At each end of a linear axis the carriage must stop against two rubber buffers whose faces stand 150 mm from the end piece. The buffers are only 25 mm long and 16 mm across, each with an M5 stud 9 mm long, so a post has to bridge the rest. The aluminium end piece offers an M5 thread 11 mm deep in a flat face. The post takes half the motor's greatest thrust, 350 N, straight along its axis. A turning ball screw passes with its surface 24 mm from that axis. 120 posts a year.

150 less 25 leaves a post 125 mm long. I turn it from drawn 14 mm free-cutting steel bar, which needs no work on its outside. That diameter backs nearly the whole 16 mm buffer and gives a broad shoulder on the aluminium: 350 N over about 113 mm² is 3 MPa. Buckling is far away, at some 60 kN for a post held at one end.

One end is turned down to an M5 stud 9 mm long, which stops short of the bottom of its 11 mm thread. A relief 3.8 mm in diameter and 2 mm long lets the shoulder seat fully. The other end is tapped M5, 11 mm deep, for the buffer's stud.

A round post gives a spanner no hold, so a 4.2 mm cross hole at mid-length takes a bar for tightening.

The model, in CadQuery:

```python
"""Buffer post."""

import cadquery as cq

PITCH = {3: 0.5, 4: 0.7, 5: 0.8, 6: 1.0, 8: 1.25, 12: 1.75}
TAP_DRILL = {3: 2.5, 4: 3.3, 5: 4.2, 6: 5.0, 8: 6.8, 12: 10.2}
LEAD_IN = 0.5  # chamfer at both ends of the post and at the stud's tip
STUD_TAP = 11
POST_D = 14
POST_L = 125

POST_STUD, POST_RELIEF = 9, (3.8, 2)  # M5 stud and its thread relief
TOMMY_D = 4.2  # for the bar that tightens it

r, neck = POST_D / 2, POST_RELIEF[0] / 2
stud = [
    (0, -POST_STUD),
    (2.5 - LEAD_IN, -POST_STUD),
    (2.5, LEAD_IN - POST_STUD),
    (2.5, -POST_RELIEF[1]),
    (neck, -POST_RELIEF[1]),
    (neck, 0),
]
post = [
    (r - LEAD_IN, 0),
    (r, LEAD_IN),
    (r, POST_L - LEAD_IN),
    (r - LEAD_IN, POST_L),
    (0, POST_L),
]

tommy_hole = (
    cq.Workplane("YZ", origin=(0, 0, POST_L / 2))
    .circle(TOMMY_D / 2)
    .extrude(POST_D / 2, both=True)
)

result = (
    cq.Workplane("XZ")
    .polyline([*stud, *post])
    .close()
    .revolve(360, (0, 0, 0), (0, 1, 0))
    .faces(">Z")
    .workplane(origin=(0, 0, POST_L))
    .hole(5, STUD_TAP)
    .faces(">Z")
    .workplane(origin=(0, 0, POST_L))
    .hole(TAP_DRILL[5], STUD_TAP + 3 * PITCH[5])
    .cut(tommy_hole)
)
```
